At the far end of a small lead-screw stage, something must steady the screw's tail without locating it lengthwise, and also carry the rubber buffer that ends the travel. It stands in a channel 29.8 mm wide inside, held from below by two M3 screws 18 mm apart; the screw's axis is 19.2 mm above the channel's floor, and its 5 mm journal carries a 5 x 16 x 5 mm ball bearing that needs 1 mm of float either way. Measured from the face that the buffer sits on, the bearing's middle lies 3.5 mm behind and the foot screws 4 mm behind; the buffer, with a 5 mm long M3 stud, sits 31.2 mm above the floor and may be hit with 250 N if the drive runs on. Each instrument has two, so 50 a year, used indoors.

A seat bored parallel to a flat foot calls for milling, and 7.94 mm plate of 6061 is just thick enough. The bearing is 5 mm wide and floats 1 mm each way, so its seat is 7 mm deep, and 0.94 mm is left as a lip round a 13 mm hole.

The seat is bored 16.02 mm, a slip fit, so the outer ring can slide as the screw warms. A 0.3 mm chamfer leads it in.

The block is 27.6 mm wide, to drop between the channel's walls, and 36.2 mm high. The buffer's M3 thread goes right through, 2.5 mm clear of the seat.

A hit is hardest on the foot: 250 N x 31.2 mm = 7.8 N m. About the block's edge, 4 mm from the screws, that pulls each M3 with about 980 N, or 195 MPa, which stainless screws bear. Their threads are 8 mm deep.

The part in CadQuery (millimetres):

```python
"""Support block. Its bearing is free to slide along the bore, so that the screw is located at the motor's end only."""

import cadquery as cq

T8 = 7.94
PITCH = {2: 0.4, 2.5: 0.45, 3: 0.5, 4: 0.7, 6: 1, 8: 1}  # M8 is fine
TIGHT = 0.02
LEAD_IN = 0.3
SIDES = (-1, 1)  # right, left
FLOOR = 5.8  # this and the next three are heights from the channel's underside, not from its floor
AXIS_H = 25
BUFFER_H = 37
BLOCK_TOP = 42
BLOCK_W, BLOCK_SCREW_Y = 27.6, 9
BEARING_D = 16
BEARING_W = 5
SHOULDER_D = 13
FLOAT = 1  # of the far bearing, either way


def end_block(thickness):
    """Stands in the channel; its origin is on the screw's axis, in the plane of the face that the buffer sits on, with +x toward the motor."""
    floor = FLOOR - AXIS_H
    return (
        cq.Workplane("XY", origin=(-thickness, 0, floor))
        .box(thickness, BLOCK_W, BLOCK_TOP - FLOOR, centered=(False, True, False))
        .edges("|X and >Z")
        .fillet(5)
        .faces(">X")
        .workplane(origin=(0, 0, BUFFER_H - AXIS_H))
        .hole(3)
        .faces("<Z")
        .workplane(origin=(-thickness / 2, 0, floor))
        .pushPoints([(0, side * BLOCK_SCREW_Y) for side in SIDES])
        .cboreHole(round(3 - PITCH[3], 1), 3, 8, depth=8 + 3 * PITCH[3])
    )


result = (
    end_block(T8)
    .faces(">X")
    .workplane(origin=(0, 0, 0))
    .cboreHole(SHOULDER_D, BEARING_D + TIGHT, BEARING_W + 2 * FLOAT)
    .faces(">X")
    .edges("%CIRCLE")
    .edges(cq.selectors.RadiusNthSelector(-1))
    .chamfer(LEAD_IN)
)
```
